While a toilet tank fills, part of the water must go to the overflow pipe to refill the bowl. This piece carries it there from the fill valve.

Starting point for all sizes is the root of the valve's nipple, which points horizontally. The nipple is 6.2 mm across and 11 mm long, with a 7.2 mm barb 7 mm from the root; its bore is 4.4 mm at the tip. The overflow pipe's centre is 92 mm out and its mouth about 40 mm lower.

The fitter pushes the piece on by hand and leads it into the pipe. Flow is a litre or two a minute at low pressure, with water at 5 to 45 °C. It must not kink or pull the nipple sideways. Annual quantity is 300,000.

Soft TPE can be pushed over the nipple by hand and bent to the pipe. The bore is 6 mm: slightly tight on the 6.2 mm nipple, and stretched by 20% over the barb, which holds it without a clip. It is also wider than the nipple's bore, so it does not throttle the flow.

The wall is 1 mm and the outside diameter 8 mm. The first 11 mm is straight, to cover the nipple. The remaining length curves gently downward at 210 mm radius, so it already heads for the lower pipe mouth without a sharp bend.

Developed length is 128 mm and the end reaches 122 mm out. The 30 mm beyond the pipe's centre is there to turn down into its mouth.

The hose is extruded, coiled warm to set the curve and cut, so it needs no mould.

The part in OpenSCAD (millimetres):

```openscad
// Refill hose.

$fn = 96;

NOZZLE_R = 4;
HOSE_WALL = 1;
HOSE_STRAIGHT = 11;
HOSE_BEND = 210;
HOSE_ANGLE = 32;

eps = 0.01;

module hose_section() {
    difference() {
        circle(r = NOZZLE_R, $fn = 96);
        circle(r = NOZZLE_R - HOSE_WALL, $fn = 96);
    }
}

module hose() {
    // straight end, running slightly into the bend
    rotate([0, 90, 0])
        linear_extrude(height = HOSE_STRAIGHT + eps)
            hose_section();

    // downward bend
    translate([HOSE_STRAIGHT, 0, -HOSE_BEND])
        rotate([90, 0, 0])
            rotate([0, 0, 90 - HOSE_ANGLE])
                rotate_extrude(angle = HOSE_ANGLE, $fn = 720)
                    translate([HOSE_BEND, 0])
                        hose_section();
}

hose();
```
